We need a rain cover for the top half of a drone's body, 100 a year. It carries no flight loads. Datum: aircraft centre in the arms' plane, x left, y aft, z up.

- It meets a lower shell at z = 0, with a 1 mm gap, on walls 120 mm out at the sides, 255 at nose and tail and 175 at the four corners (35° from x).
- Six tabs, glued inside the cover at y = ±90 on the sides and at the middle of nose and tail, take M3 screws through the lower shell. A rubber strip on the lower shell's rim fills the gap.
- Six 30 mm arm stubs leave at 60° steps from x, wrapped in 0.8 mm foam 209 mm out (sides) and 284 mm out (others).
- Two batteries, strapped 183.4 mm wide, y −113 to 129, lift out upwards.
- Their hatch has hooks at x = ±92.7 to ±95.2 that slide forward under the shell at y = ±34 and ±102, entering by 16.5 mm gaps. Its M4 screws stand at (±48, 170).
- Antennas with M6 threads: 186 mm out at 0° and 180°, 241 mm out at 240° and 300°, seated at z = 26.5.
- Red lamps shine out at (±69, −196, 64).

With no flight loads and 100 a year, a formed sheet beats a laminate. I use ABS with a 2 mm wall, vacuum-formed, trimmed on a router and painted. The walls lean in by 6° to 9° and the edges are rounded to 8 mm, so the shell leaves its mould. The antenna seats are small raised bosses with 8° of draft and 6.5 mm holes.

The battery opening is 191 mm wide and runs from y = −115.5 to 160, so the strapped packs have 3.8 mm a side. Four ears on each side reach 3 mm into it for the hatch's hooks, which leaves at least 0.8 mm there. They are 7 mm long at the tip and 12 at the root, which fits the 16.5 mm entry gaps.

Half-sleeves blend out of the body over each arm stub. Their 31 mm bore squeezes the foam, which measures 31.6 mm across. A five-sided window in each front corner wall lets the lamp shine out. The lower edge stops at z = 0.5, half of the seam's gap.

CAD program (build123d, mm):

```python
"""Upper shell."""

from functools import cache
from math import cos, radians, sin, tan
from build123d import *

AZIMUTHS = (0, 60, 120, 180, 240, 300)
TUBE_D = 35
CLEAR = {3: 3.4, 4: 4.5}  # clearance holes
WALL = 2
SEAM = 1
HALF_WIDTH, HALF_CORNER, HALF_LENGTH, CORNER_AZIMUTH = 120, 175, 255, 35  # the walls, at the crease
UPPER_LEANS, LOWER_LEANS = (9, 6, 6), (-20, -9, -8)  # side, corner and end walls
APEX_Y, APEX_Z = -119, 122
ROOF_FALL, SPINE_FALL, NOSE_FALL, TAIL_FALL = 15.6, 2.5, 17.3, 32
TAIL_Y, TAIL_Z = 109, 111
BELLY_Z, BELLY_FLAT, BELLY_RISE = -63.5, 100, 5
EDGE_R, FLARE_BLEND, FLARE_PLAY = 8, 20, 0.3
SIDE_FLARE, CORNER_FLARE = (209, 2, 13, 100), (284, 8, 11, 140)  # tip, straight length, cone angle, root
GNSS_R, WHIP_R, BOSS_Z, BOSS_DRAFT, BOSS_R = 186, 241, 26.5, 8, 3.5
GNSS_BOSS_D, WHIP_BOSS_D = 25, 19
BULKHEAD_HOLE = 6.5
OPENING = [(95.5, -115.5), (95.5, 131), (73, 160)]  # half of the battery opening
OPENING_R = 4
EAR_Y, EAR_X, EAR_TIP, EAR_ROOT, EAR_R = (-102, -34, 34, 102), 92.5, 7, 12, 3.5  # four ears stand into each side of the opening
HATCH_SCREW_X, HATCH_SCREW_Y = 48, 170  # two thumb screws
EYE = [(63, 79), (89, 85), (166, 64), (173, 51), (107, 50)]  # along the corner wall, and up it
EYE_R = 2
HIGH = (Align.CENTER, Align.CENTER, Align.MAX)


def polar(r, angle, z=0):
    return Vector(r * cos(radians(angle)), r * sin(radians(angle)), z)


def is_side(azimuth):
    return azimuth % 180 == 0


def facet(point, azimuth, rise):
    """A face of the fuselage, whose normal looks toward azimuth and rises so many degrees; its x runs level."""
    return Plane(point, x_dir=polar(1, azimuth + 90), z_dir=polar(cos(radians(rise)), azimuth, sin(radians(rise))))


def walls(side, corner, end):
    return [*(facet(polar(HALF_WIDTH, a), a, side) for a in (0, 180)),
            *(facet(polar(HALF_CORNER, a), a, corner) for a in (CORNER_AZIMUTH, 180 - CORNER_AZIMUTH, 180 + CORNER_AZIMUTH, -CORNER_AZIMUTH)),
            *(facet(polar(HALF_LENGTH, a), a, end) for a in (90, 270))]


APEX = (0, APEX_Y, APEX_Z)
ROOFS = [facet(APEX, a, 90 - ROOF_FALL) for a in (0, 180)]
TAIL_DECK = facet((0, TAIL_Y, TAIL_Z), 90, 90 - TAIL_FALL)
UPPER_FACETS = [*walls(*UPPER_LEANS), *ROOFS, facet(APEX, 90, 90 - SPINE_FALL), facet(APEX, 270, 90 - NOSE_FALL), TAIL_DECK, facet((0, 0, -90), 0, -90)]
LOWER_FACETS = [*walls(*LOWER_LEANS), facet((0, 0, BELLY_Z), 0, -90), *(facet(polar(BELLY_FLAT, a, BELLY_Z), a, BELLY_RISE - 90) for a in (90, 270)),
                facet((0, 0, 90), 0, 90)]
EYE_WALLS = {1: facet(polar(HALF_CORNER, -CORNER_AZIMUTH), -CORNER_AZIMUTH, UPPER_LEANS[1]),
             -1: facet(polar(HALF_CORNER, 180 + CORNER_AZIMUTH), 180 + CORNER_AZIMUTH, UPPER_LEANS[1])}
HATCH_SCREWS = [Plane(TAIL_DECK.from_local_coords((s * HATCH_SCREW_X, (TAIL_Y - HATCH_SCREW_Y) / cos(radians(TAIL_FALL)), 0)), x_dir=(1, 0, 0),
                      z_dir=TAIL_DECK.z_dir) for s in (-1, 1)]
ANTENNAS = [(GNSS_R, 0, GNSS_BOSS_D), (GNSS_R, 180, GNSS_BOSS_D), (WHIP_R, 240, WHIP_BOSS_D), (WHIP_R, 300, WHIP_BOSS_D)]


def outline(points, radius=0):
    """A polygon; radius rounds all its corners, and a third number in a point rounds that one."""
    area = sum(a[0] * b[1] - a[1] * b[0] for a, b in zip(points, [*points[1:], points[0]]))
    with BuildSketch() as sketch:
        Polygon(*[p[:2] for p in points[:: 1 if area > 0 else -1]], align=None)
        for x, y, *own in points:
            if r := own[0] if own else radius:
                fillet(sketch.vertices().sort_by_distance((x, y, 0))[0], r)
    return sketch.sketch


def both_sides(half):
    return [*half, *((-x, *rest) for x, *rest in half[::-1] if x)]


def turned(points):
    """A body of revolution about z, from (diameter, z) points."""
    return Solid.revolve(Face(Wire.make_polygon([(d / 2, 0, z) for d, z in points])), 360, Axis.Z)


@cache
def hull(upper, inset):
    """The faceted body with rounded edges, inset from the outer face."""
    body = Solid.make_box(700, 700, 700, Plane((-350, -350, -350)))
    for plane in UPPER_FACETS if upper else LOWER_FACETS:
        body = body.split(plane.offset(-EDGE_R), keep=Keep.BOTTOM)
    with BuildPart() as rounded:
        add(body)
        offset(amount=EDGE_R - inset, kind=Kind.ARC)
    return rounded.solid()


def flare(azimuth, inset):
    tip, straight, angle, root = SIDE_FLARE if is_side(azimuth) else CORNER_FLARE
    d, end = TUBE_D - 2 * inset, tip - FLARE_PLAY + 3 * inset
    cone = turned([(0, root), (d + 2 * (tip - straight - root) * tan(radians(angle)), root), (d, tip - straight), (d, end), (0, end)])
    return Rot(0, 0, azimuth) * Rot(0, 90, 0) * Rot(0, 0, 180) * cone


def antenna_boss(d, inset):
    top, height = d / 2 - inset, BOSS_Z - inset - 10
    with BuildPart() as boss:
        Cone(top + height * tan(radians(BOSS_DRAFT)), top, height, align=HIGH)
        fillet(boss.edges().group_by(Axis.Z)[-1], BOSS_R - inset)
    return boss.part


@cache
def skin(upper, inset):
    """The body with its six arm roots blended in, and on top the antenna bosses."""
    flares = [flare(a, inset) for a in AZIMUTHS]
    with BuildPart() as body:
        add([hull(upper, inset), *flares])
        fillet(new_edges(hull(upper, inset), *flares, combined=body.part), FLARE_BLEND + inset)
        for r, azimuth, d in ANTENNAS if upper else []:
            add(Pos(polar(r, azimuth, BOSS_Z - inset)) * Rot(0, 0, azimuth + 180) * antenna_boss(d, inset))
    return body.solid()


def opening():
    """The battery opening, with the ears that the hatch's rails hook under."""
    front, *rear = OPENING
    ear = [(front[0], -EAR_ROOT / 2, EAR_R), (EAR_X, -EAR_TIP / 2, 1), (EAR_X, EAR_TIP / 2, 1), (front[0], EAR_ROOT / 2, EAR_R)]
    return Plane.XY.offset(50) * outline(both_sides([front, *((x, y + along, r) for y in EAR_Y for x, along, r in ear), *rear]), OPENING_R)


def eye_outline(side, grow=0):
    with BuildSketch() as sketch:
        add(outline([(-side * u, v) for u, v in EYE], EYE_R))
        if grow:
            offset(amount=grow)
    return sketch.sketch


with BuildPart() as shell:
    add(skin(True, 0))
    add(skin(True, WALL), mode=Mode.SUBTRACT)
    split(bisect_by=Plane.XY.offset(SEAM / 2), keep=Keep.TOP)
    extrude(opening(), amount=100, dir=(0, 0, 1), mode=Mode.SUBTRACT)
    for side, wall in EYE_WALLS.items():
        extrude(wall * eye_outline(side), amount=2 * WALL, both=True, mode=Mode.SUBTRACT)
    with Locations(*[polar(r, a, BOSS_Z) for r, a, _ in ANTENNAS]):
        Cylinder(BULKHEAD_HOLE / 2, 4 * WALL, mode=Mode.SUBTRACT)
    with Locations(*HATCH_SCREWS):
        Cylinder(CLEAR[4] / 2, 4 * WALL, mode=Mode.SUBTRACT)

result = shell.part
```
